Air leaves a robot vacuum's bin through a filter in its back wall. This part leads it to the fan and carries the fan. Origin: floor under the body's centre; y forward, z up.

- Bin: its back stands at y -56.5 at z 72 and leans forward by 1° toward the bottom. Filter opening x ±28, z 36.5 to 66.5. The bin lifts out upward; the foam between is 2 mm thick when squeezed.
- Fan: 140 g, 56 across, axis at (0, -97), from z 45 up; inlet 26 across underneath, on 2 mm of squeezed foam. Its ears have holes at (26, -77) and (-29, -112).
- Chassis floor at z 16.8, with posts up to z 24 at (±38, -66) and (±22, -121.5). Foam there squeezes to 1.3 mm.
- Gear cases stand outside x ±35 from y -107 to -71. Ceiling z 73.4.
- Up to 5,000 Pa below the air outside.
- 60,000 a year.

The chassis floor can serve as the duct's bottom. That leaves a hood which is open below and draws off one core, with a single slide for the front grille. I mould it in ABS with 1.8 mm walls. At 5,000 Pa the low roof, about 67 x 49 mm, carries 16 N.

It is L-shaped: a column up to z 72 faces the filter, and a low part with its roof at z 43 runs under the fan. The front leans by 1° like the bin's back, so the foam is squeezed to 2 mm everywhere. It doesn't come free at once when the bin is lifted: 10 mm of lift opens the gap by only 0.17 mm, and the foam is squeezed by 1 mm, so it rubs up the front until it is past the top.

Inside, the low part is 63 x 24 mm, almost three times the fan's 530 mm² inlet. The column is the narrow place, 7 x 63 = 440 mm², because the fan begins at y -69.

Four slots open the front, with 2 mm bars between them that tie the wall together. Four ears screw to the chassis posts. Two posts on the roof carry the fan at z 45 and set the squeeze of its foam.

Two spots are shaped for the mould. Under the ears the steel leaves downward, and a wall whose outside went on widening that way would catch on it, by 0.1 mm over 6 mm. So the mould parts at the ears' underside, z 24, and below that the outside leans by 1° the other way all round. This takes 0.2 mm off the wall's foot, which is still 1.6 mm thick. And a round boss under the fan's rear post would leave a gap of less than 0.3 mm to the duct's inside corner, too thin for steel: this boss is square, and fills the corner.

The part in CadQuery (millimetres):

```python
"""Fan duct. Sealed on the chassis floor; leads from the filter to the fan's inlet."""

import math
import cadquery as cq

WALL = 2.8
DRAFT = 1
COVE = 0.9
MID = 2.6  # thread-forming screws, which lock themselves
PILOT = {MID: 2.0}
CLEAR = {MID: 2.9}
RIM_Z = 14
BIN_WELL = (-77, 77, -58, -11.2)
THIN_FOAM, THICK_FOAM = (2, 1.3), (3, 2)  # gaskets: free, and squeezed
FILTER_Z = (33.5, 69.5)
FAN_Y, FAN_Z, FAN_SCREWS = -97, (45, 65), [(26, -77), (-29, -112)]
DUCT_X, DUCT_END_Y, DUCT_SCREWS, FOOT_Z = 33.5, -117, [(-38, -66), (38, -66), (-22, -121.5), (22, -121.5)], 24


def rect(x0, x1, y0, y1, r):
    return (
        cq.Sketch()
        .push([((x0 + x1) / 2, (y0 + y1) / 2)])
        .rect(x1 - x0, y1 - y0)
        .reset()
        .vertices()
        .fillet(r)
    )


def level(z):
    return cq.Workplane("XY", origin=(0, 0, z))


def taper(height, draft=DRAFT):
    return height * math.tan(math.radians(draft))


FILTER_WINDOW = (FILTER_Z[0] + 3, FILTER_Z[1] - 3)
DUCT_Z, DUCT_FRONT_Y = (RIM_Z + WALL + THIN_FOAM[1], FAN_Z[0] - THICK_FOAM[1], 72), BIN_WELL[2] + 0.45


def duct_body(by):
    z0, low, high = DUCT_Z
    x, back, r = DUCT_X - by, -68 + by, 2 - 0.6 * by
    foot = back - taper(high - low)
    side = (
        cq.Workplane("YZ")
        .polyline([(-130, 0), (-40, 0), (-40, high - by), (back, high - by), (foot, low - by), (-130, low - by)])
        .close()
        .extrude(50, both=True)
        .edges(cq.selectors.NearestToPointSelector((0, back, high - by)))
        .fillet(r + 0.3)
        .edges(cq.selectors.NearestToPointSelector((0, foot, low - by)))
        .fillet(COVE + by)
    )
    body = (
        level(z0 - by)
        .placeSketch(rect(-x, x, DUCT_END_Y + by, DUCT_FRONT_Y - by, 3 - by / 2))
        .extrude(high + 1 - z0 + by, taper=DRAFT)
        .intersect(side)
    )

    def on_border(edge):
        # The edges across the duct at the step lie inside the border
        center = edge.Center()
        across_step = abs(center.x) < 1 and -75 < center.y < -62
        return edge.BoundingBox().zmin > FOOT_Z and not across_step

    return body.edges().filter(on_border).fillet(r)


def duct_ears():
    ears = level(FOOT_Z)
    sides = ears.pushPoints([(p[0] * 0.8, p[1]) for p in DUCT_SCREWS[:2]]).slot2D(38 * 0.4 + 7, 7).extrude(2)
    ends = (
        ears.pushPoints([(p[0], (p[1] - 110) / 2) for p in DUCT_SCREWS[2:]])
        .slot2D(121.5 - 110 + 7, 7, 90)
        .extrude(2)
    )
    return sides.union(ends)


def duct_grille():
    bottom, top = FILTER_WINDOW
    return (
        cq.Workplane("XZ", origin=(0, DUCT_FRONT_Y + 1, (bottom + top) / 2))
        .rarray(13.6, 1, 4, 1)
        .rect(11.6, top - bottom)
        .extrude(4.5)
        .edges("|Y")
        .fillet(1.5)
    )


low, (x, y) = DUCT_Z[1], FAN_SCREWS[1]
lean = taper(FOOT_Z - DUCT_Z[0])

# The mould parts at the ears' underside; below that the outside narrows downward
below = level(0).center(0, -90).rect(80, 80).extrude(FOOT_Z)
skirt = (
    level(FOOT_Z)
    .placeSketch(rect(lean - DUCT_X, DUCT_X - lean, DUCT_END_Y + lean, DUCT_FRONT_Y - lean, 3 - lean))
    .extrude(DUCT_Z[0] - FOOT_Z, taper=DRAFT)
)
round_boss = level(low - 1).center(*FAN_SCREWS[0]).circle(5.6 / 2).extrude(-4.5, taper=DRAFT)
# fills the duct's corner, where a round boss would leave a gap too thin for steel
corner_boss = (
    level(low - 1)
    .placeSketch(rect(x - 2.9, x + 2.8, y - 3.4, y + 2.8, 1))
    .extrude(-4.5, taper=DRAFT)
)

result = (
    duct_body(0)  # its rounded top leads the bin's gasket in
    .cut(below)
    .union(skirt)
    .union(duct_ears())
    .union(level(low - 1).pushPoints(FAN_SCREWS).circle(5.4 / 2).extrude(FAN_Z[0] - low + 1))
    .cut(duct_body(1.8))
    .union(round_boss)
    .union(corner_boss)
    .cut(level(low - 2).center(0, FAN_Y).circle(26 / 2).extrude(2))
    .cut(level(low - 6).pushPoints(FAN_SCREWS).circle(PILOT[MID] / 2).extrude(FAN_Z[0] - low + 6))
    .cut(level(FOOT_Z).pushPoints(DUCT_SCREWS).circle(CLEAR[MID] / 2).extrude(2))
    .cut(duct_grille())
)
```
